Enamelled wire must not touch the steel of a motor tooth. One of these goes on each side of each tooth before winding. Datum: motor axis and tooth centreline.

- Steel to cover: tooth flank 2.9 mm from the centreline, from 21.5 to 35.2 mm off the axis; the yoke beyond it, square to the flank, out to the segment's edge at 9.4 mm; and the tip's shoulder, which slopes inward at 35° to 4.2 mm from the centreline. Inner corners have 0.5 mm radii.
- Core length 76.3 mm. An insulator at each end continues the tooth's shape for 2.75 mm.
- Room between steel and wire: 0.26 mm.
- 680 V supply, winding at up to 120 °C, wire pulled tight over it.
- 288,000 a year.

Only 0.26 mm lies between wire and steel, so the insulation has to be a film. I use 0.25 mm PET, which is good for about 130 °C and leaves a modest margin over 120. A steel-rule die cuts the blank, and two hot creases over a form give it the slot's shape, so it stays in place until the wire holds it.

It is one piece from yoke to tip, with no joint where the voltage could creep through. On the yoke it reaches 9.0 mm from the centreline, just short of the segment's edge, so it is not pinched when the ring closes. At the tip it runs to 4.9 mm, past the steel's corner at 4.2.

The length is 81.3 mm, so it laps the end insulators by 2.5 mm at each end and covers the sharp edge of the core, where a tight wire would cut through first.

The part in build123d (millimetres):

```python
"""Slot liner."""

import math
from build123d import *

SHEET = 0.35
SHEETS = 218
CORE_L = SHEET * SHEETS
YOKE_Y = 35.2
TOOTH_W = 5.8
TOOTH_ROOT_R = 0.5
TIP_W, TIP_Y, TIP_SHOULDER = 8.4, 20.6, 21.5
LINER_T, LINER_REACH, LINER_TIP, LINER_LAP = 0.25, 9, 4.9, 2.5  # it covers yoke, flank and tooth tip, and laps the insulator at each end
COIL_L = CORE_L + 2 * LINER_LAP


def turned(point, degrees):
    """A point, or a corner with its radius, turned about the axis."""
    c, s = math.cos(math.radians(degrees)), math.sin(math.radians(degrees))
    return (point[0] * c - point[1] * s, point[0] * s + point[1] * c, *point[2:])


def lean(depth, degrees):
    return abs(depth) * math.tan(math.radians(degrees))


def bends(corners):
    """For each corner (x, y) or (x, y, radius): its point, or the start, middle and end of its arc."""
    found = []
    for before, (x, y, *r), after in zip(corners[-1:] + corners, corners, corners[1:] + corners[:1]):
        tip, r = Vector(x, y), sum(r)
        a, b = (Vector(*before[:2]) - tip).normalized(), (Vector(*after[:2]) - tip).normalized()
        half = math.radians(a.get_angle(b)) / 2
        found.append((tip + a * (r / math.tan(half)), tip + (a + b).normalized() * (r / math.sin(half) - r), tip + b * (r / math.tan(half))) if r else (tip,))
    return found


def outline(corners, z=0):
    """The face inside a list of corners, at height z and looking up."""
    found, edges = bends(corners), []
    for bend, following in zip(found, found[1:] + found[:1]):
        edges += [Edge.make_three_point_arc(*bend)] if len(bend) == 3 else []
        edges.append(Edge.make_line(bend[-1], following[0]))
    face = Face(Wire(edges)).moved(Pos(0, 0, z))
    return face if face.normal_at().Z > 0 else -face


SHOULDER_SLOPE = math.degrees(math.atan2(TIP_SHOULDER - TIP_Y, (TIP_W - TOOTH_W) / 2))
LINER_BACK = [(LINER_REACH, YOKE_Y, 0), (TOOTH_W / 2, YOKE_Y, TOOTH_ROOT_R), (TOOTH_W / 2, TIP_SHOULDER, TOOTH_ROOT_R), (LINER_TIP, TIP_SHOULDER - lean(LINER_TIP - TOOTH_W / 2, SHOULDER_SLOPE), 0)]

x, y, r = TOOTH_W / 2 + LINER_T, YOKE_Y - LINER_T, TOOTH_ROOT_R - LINER_T
edge = Vector(*LINER_BACK[-1][:2]) + Vector(*turned((0, LINER_T), -SHOULDER_SLOPE))
with BuildPart() as liner:
    extrude(outline(LINER_BACK + [(edge.X, edge.Y), (x, edge.Y + lean(edge.X - x, SHOULDER_SLOPE), r), (x, y, r), (LINER_REACH, y)]), COIL_L / 2, both=True)

result = liner.part
```
